Cameras and sensors of up to 3 kg hang under a quadcopter from this part, which is itself held from above by four M4 screws at the corners of a rectangle 128 mm wide and 300 mm long. Payloads use four M4 screws on a 50 mm square about the same centre, and larger ones a rectangle of 128 × 60 mm. A cable may pass through the middle. A petrol tank hangs on the same four screws as the plate, with its floor 3 mm above the plate at the lowest and under 6 mm above the front two holes of the square. Up to four static dischargers with 4 mm stems go near the corners, outside the four hanging points. A hard landing slows the payload at 66 m/s², so with its own weight it pulls down with 3 kg × 76 m/s² = 228 N. The part works in rain between -20 and 40 °C, and 60 are made a year.

All holes lie in one plane, so a single flat plate does the job: 5 mm phenolic laminate, routed, with no joints to work loose and no tool for 60 a year.

Two windows leave a pair of rails 20 mm wide, joined at the ends and by a broad centre piece that carries the payload's holes. The rails are weakest just beyond the windows' rounded corners, 97 mm from the hanging screws. There each sees 57 N × 97 mm / 83 mm³ = 67 MPa in a hard landing. Laminate of this kind bends to roughly 100 MPa, so a drop test must confirm it. With a stiffness of 7000 MPa each rail also bends by up to 57 N × (97 mm)³ / (3 × 7000 MPa × 208 mm⁴) = 12 mm, so the test must show too that the plate doesn't strike the tank as it springs back. In level flight the stress is under 10 MPa.

The M4 holes are 4.5 mm, and a 36 mm hole in the middle passes cables. The payload's screws go in from above before the plate is hung, with low heads of 2.2 mm that clear the tank by about 3 mm, and a nut beneath locks each as a stud for the payload: a lock nut on top, 5 mm high, would touch the tank. The corners widen the plate from 148 to 182 mm to hold the dischargers, in 4.1 mm holes clear of the screws. Laminate insulates, so the dischargers alone would drain nothing. A strip of tinned copper, 0.5 mm thick, therefore runs under the plate from each one to the hanging screw 19 mm away: the screw's head clamps it, and conductive epoxy fixes it round the stem. The frame's designer is asked to keep the metal post that takes each of these screws free of anodising, and the frame too, over a circle of 8 mm where the post meets it. A meter must show on every craft that the stems are connected to the frame.

The part in FreeCAD (millimetres):

```python
"""Payload tray."""

import math

import FreeCAD as App
import Part
from FreeCAD import Vector

HANGER_AT = (64, 150)
TRAY_T = 5
TRAY_HALF = 91
TRAY_RAIL = 20
WICK_X = 83


def corners(x, y):
    return [(a * x, b * y) for b in (-1, 1) for a in (-1, 1)]


def outline(points):
    """A polygon with rounded corners; the third number in a point is that corner's own radius."""
    arcs = []
    for i, (px, py, r) in enumerate(points):
        p = Vector(px, py, 0)
        u = (Vector(*points[i - 1][:2], 0) - p).normalize()
        v = (Vector(*points[(i + 1) % len(points)][:2], 0) - p).normalize()
        a = u.getAngle(v) / 2
        t = r / math.tan(a)
        middle = p + (u + v).normalize() * (r / math.sin(a) - r)
        arcs.append((p + u * t, middle, p + v * t))
    edges = []
    for i, arc in enumerate(arcs):
        edges.append(Part.LineSegment(arcs[i - 1][2], arc[0]).toShape())
        edges.append(Part.Arc(*arc).toShape())
    return Part.Face(Part.Wire(edges))


def oblong(x, y, r):
    return outline([(x[0], y[0], r), (x[1], y[0], r), (x[1], y[1], r), (x[0], y[1], r)])


def hole(x, y, r):
    return Part.makeCylinder(r, TRAY_T, Vector(x, y, 0))


x, y, h = *HANGER_AT, TRAY_RAIL / 2
half = [(TRAY_HALF, -y - h, 4), (TRAY_HALF, 4 - y, 4), (x + h, 26 - y, 10), (x + h, y - 26, 10), (TRAY_HALF, y - 4, 4), (TRAY_HALF, y + h, 4)]
tray = outline(half + [(-a, -b, r) for a, b, r in half]).extrude(Vector(0, 0, TRAY_T))

cuts = []
for span in ((h - y, -45), (45, y - h)):
    cuts.append(oblong((h - x, x - h), span, 8).extrude(Vector(0, 0, TRAY_T)))
for a, b in corners(x, y) + corners(x, 30) + corners(25, 25):  # hangers, and a payload's M4 patterns
    cuts.append(hole(a, b, 2.25))
for a, b in corners(WICK_X, y + 2):  # dischargers; a copper strip beneath joins each to its hanging screw
    cuts.append(hole(a, b, 2.05))
cuts.append(hole(0, 0, 18))

result = tray.cut(cuts)
Part.show(result)
```
